Front end of a small stepper motor: it bolts to the customer's bracket and holds the front bearing. Distances run forward from the face that sits on the stator stack.

- Stack: 42.2 mm square, corners ground to Ø50 h6, which must centre the cap.
- Bearing: Ø16 × 5 mm, rear face at 0.95 mm, pushed forward with 15 N and loaded sideways with 57 N. Its inner ring, 8.5 mm across, turns.
- Shaft: Ø5 mm, tip at 32 mm, standing 24 ± 1 mm out of the mounting face.
- Bracket: pilot Ø22 +0/−0.05, 2 mm high; four M3 screws on a 31 mm square, entering up to 4.5 mm.
- Four M3 tie screws come through the stack on the same centres and reach 2.9 mm.
- Coil heads reach 4.43 mm, inside a wall 38.2 mm across flats.
- Frame limit 42.3 mm square.
- Indoor air from −20 to 50 °C; 500,000 a year.

The two sets of screws share four threads and need 2.9 + 4.5 = 7.4 mm. I make the cap 8 mm thick, which keeps their tips 0.6 mm apart and puts the shaft 24 mm out.

Half a million a year suits die-cast A380, which also conducts heat to the bracket. The coil room is 5.5 mm deep, about 1 mm clear of the heads, with side walls near 1.5 mm at the mouth. Inside walls have 3° of draft and outside walls 1.5°.

Casting can't hold a bearing true, so locating faces carry about 0.4 mm of stock. Four corner lugs reach 2.3 mm over the stack. Their Ø50 register, the seat and the Ø16 bearing pocket are turned in one chucking. The pocket's floor is at 5.95 mm and takes the 15 N, with a 0.6 mm relief so that the inner ring runs free. Face and pilot are turned after painting.

The model, in FreeCAD:

```python
"""Front cap. NEMA 17 face: pilot 22 x 2, four M3 on 31 square. Face and pilot are turned bright after painting, and their edges broken."""

import math
import FreeCAD as App
import Part
from FreeCAD import Vector

FRAME = 42.2
HOLE_SQUARE = 31
THREAD = 3
THREAD_MOUTH = 3.7
PILOT_D, PILOT_H = 22, 2
FRONT_T = 8
CAP_CORNER_D = 54
CAP_CORNER_R = 2
REGISTER_D = 50
LUG_H, LUG_GAP, LUG_R = 2.3, 28, 1.2
RECESS_D, RECESS_DEPTH, LAND_D = 33, 0.5, 24
SHAFT_HOLE_D = 7.2
LEAD_IN, EDGE_BREAK = 0.3, 0.2
STOCK, DRAFT_OUT, DRAFT_IN, CAST_R = 0.4, 1.5, 3, 0.8
CAVITY_AF = 39.3
CAVITY_DIAGONAL = 38.9
FRONT_CAVITY = 5.5
HUB_D, RELIEF_D, RELIEF_DEPTH = 19.6, 12.7, 0.6
SHEET, STATOR_SHEETS = 0.35, 48
STACK = SHEET * STATOR_SHEETS
POLES = 8
POLE_PITCH = 360 / POLES
CORE_SHEETS = 22
MAGNET_T = 1.3
SPACER_T = 1
CORE_T = SHEET * CORE_SHEETS
ROTOR_L = 2 * CORE_T + MAGNET_T
ROTOR_INSET = (STACK - ROTOR_L) / 2
BEARING_D = 16
BEARING_W = 5
BEARING_Z = SPACER_T - ROTOR_INSET
FRONT_FLOOR = BEARING_Z + BEARING_W
ORIGIN, Z_AXIS = Vector(0, 0, 0), Vector(0, 0, 1)


def tan(degrees):
    return math.tan(math.radians(degrees))


def cut_square(x, y, r, turn, z, corner_r=None):
    """A square with its corners cut, straight or to corner_r about the middle. Roundings of radius r about (x, y) and (y, x) end each cut."""
    angles = [math.radians(a) for a in (0, turn / 2, turn)]
    first = [Vector(x + r * math.cos(a), y + r * math.sin(a), z) for a in angles]
    second = [Vector(p.y, p.x, z) for p in reversed(first)]
    if corner_r:
        middle = corner_r * math.sqrt(0.5)
        corner = Part.Arc(first[-1], Vector(middle, middle, z), second[0])
    else:
        corner = Part.LineSegment(first[-1], second[0])
    side = Part.LineSegment(Vector(x + r, -y, z), first[0])
    quarter = [curve.toShape() for curve in (side, Part.Arc(*first), corner, Part.Arc(*second))]
    return Part.Wire([edge.rotated(ORIGIN, Z_AXIS, 90 * i) for i in range(4) for edge in quarter])


def frame_outline(corner_d, corner_r, z, inset=0):
    x = FRAME / 2 - corner_r
    y = math.sqrt((corner_d / 2 - corner_r) ** 2 - x ** 2)
    return cut_square(x, y, corner_r - inset, math.degrees(math.atan2(y, x)), z, corner_d / 2 - inset)


def cavity_outline(z, inset=0):
    x = CAVITY_AF / 2 - 2 * CAST_R
    y = math.sqrt(2) * (CAVITY_DIAGONAL / 2 - 2 * CAST_R) - x
    return cut_square(x, y, 2 * CAST_R - inset, POLE_PITCH, z)


def tie_holes():
    half = HOLE_SQUARE / 2
    return [Vector(x, y, 0) for x in (-half, half) for y in (-half, half)]


def turned(*points):
    profile = [Vector(r, 0, z) for r, z in points]
    return Part.Face(Part.makePolygon(profile + profile[:1])).revolve(ORIGIN, Z_AXIS, 360)


def cap_lugs():
    """Four corner lugs, as cast. They reach over the stack and centre the cap on it."""
    lugs = Part.makeLoft([
        frame_outline(CAP_CORNER_D, CAP_CORNER_R, -LUG_H, (LUG_H - STOCK) * tan(DRAFT_IN)),
        frame_outline(CAP_CORNER_D, CAP_CORNER_R, -STOCK),
    ], True, True)
    lugs = lugs.cut(cone(REGISTER_D - 1.5 * STOCK, LUG_H, DRAFT_IN).translated(Vector(0, 0, -LUG_H)))

    points = [(LUG_GAP / 2 - LUG_H * tan(DRAFT_IN), 0), (LUG_GAP / 2, -LUG_H), (FRAME, -LUG_H), (FRAME, 0)]
    profile = [Vector(x, -FRAME, z) for x, z in points]
    side = Part.Face(Part.makePolygon(profile + profile[:1])).extrude(Vector(0, 2 * FRAME, 0))
    corner = Vector(LUG_GAP / 2, 0, -LUG_H)
    side = side.makeFillet(LUG_R, [e for e in side.Edges if e.CenterOfMass.distanceToPoint(corner) < 0.01])
    for angle in (0, 90):
        pair = [side.rotated(ORIGIN, Z_AXIS, angle), side.rotated(ORIGIN, Z_AXIS, angle + 180)]
        lugs = lugs.common(Part.makeCompound(pair))
    return lugs


def cone(d, height, draft):
    """A drafted boss or core pin, d across at z = 0."""
    return Part.makeCone(d / 2, d / 2 - height * tan(draft), height)


def edges_at(shape, z):
    return [e for e in shape.Edges if abs(e.CenterOfMass.z - z) < 0.001]


def cap_hollow(depth, hub, floor, top):
    """What the core leaves open: the room for the coils round the hub, the bearing pocket and the shaft hole."""
    hollow = Part.makeLoft([
        cavity_outline(-STOCK),
        cavity_outline(depth, (depth + STOCK) * tan(DRAFT_IN)),
    ], True, True)
    hollow = hollow.cut(cone(HUB_D, top, -DRAFT_IN).translated(Vector(0, 0, hub - STOCK)))
    hollow = hollow.makeFillet(CAST_R, edges_at(hollow, depth))
    pocket = cone(BEARING_D - STOCK, floor, DRAFT_IN).translated(Vector(0, 0, -STOCK))
    pocket = pocket.makeFillet(CAST_R, edges_at(pocket, floor - STOCK))
    shaft_hole = cone(SHAFT_HOLE_D + 2 * top * tan(DRAFT_IN), top, DRAFT_IN)
    return hollow.fuse(pocket).fuse(shaft_hole).removeSplitter()


def cap_seats(hub, floor):
    """Turned in one chucking: the register in the lugs, the seat on the stack, the hub's end and the 625 bearing seat."""
    register, seat, clear = REGISTER_D / 2, BEARING_D / 2, HUB_D / 2 + 1
    return turned((0, -LUG_H), (register + LEAD_IN, -LUG_H), (register, LEAD_IN - LUG_H), (register, 0), (clear, 0), (clear, hub),
                  (seat + LEAD_IN, hub), (seat, hub + LEAD_IN), (seat, floor), (0, floor))


def front_cap_outside():
    face, floor, top = FRONT_T + STOCK, FRONT_T - RECESS_DEPTH, FRONT_T + PILOT_H
    lean, pilot = (STOCK + RECESS_DEPTH) * tan(15), PILOT_D / 2 + STOCK
    cap = Part.makeLoft([
        frame_outline(CAP_CORNER_D, CAP_CORNER_R, -STOCK),
        frame_outline(CAP_CORNER_D, CAP_CORNER_R, face, (face + STOCK) * tan(DRAFT_OUT)),
    ], True, True)
    cap = cap.cut(turned((LAND_D / 2 + lean / 2, floor), (RECESS_D / 2 - lean / 2, floor), (RECESS_D / 2 + lean / 2, face), (LAND_D / 2 - lean / 2, face)))
    cap = cap.fuse(turned((0, face), (pilot, face), (pilot - (top - face) * tan(DRAFT_IN), top), (0, top)))
    return cap.removeSplitter()


def front_cap_casting():
    cap = front_cap_outside().fuse(cap_lugs()).removeSplitter()
    cap = cap.cut(cap_hollow(FRONT_CAVITY, BEARING_Z, FRONT_FLOOR, FRONT_T + PILOT_H))
    cap = cap.cut(cone(RELIEF_D, FRONT_FLOOR + RELIEF_DEPTH, DRAFT_IN))  # clears the inner ring
    return cap.removeSplitter()


pilot, top = PILOT_D / 2, FRONT_T + PILOT_H
cap = front_cap_casting()
cap = cap.cut(cap_seats(BEARING_Z, FRONT_FLOOR))
cap = cap.cut(turned((pilot, FRONT_T), (FRAME, FRONT_T), (FRAME, top), (pilot - EDGE_BREAK, top), (pilot, top - EDGE_BREAK)))
cap = cap.removeSplitter()
face = max([f for f in cap.Faces if abs(f.CenterOfMass.z - FRONT_T) < EDGE_BREAK], key=lambda f: f.Area)
cap = cap.makeChamfer(EDGE_BREAK, face.Edges)

sink = (THREAD_MOUTH - THREAD) / 2
hole = turned((0, -LUG_H), (THREAD / 2, -LUG_H), (THREAD / 2, FRONT_T - sink), (THREAD_MOUTH / 2, FRONT_T), (0, FRONT_T))
for position in tie_holes():
    cap = cap.cut(hole.translated(position))

result = cap
Part.show(result)
```
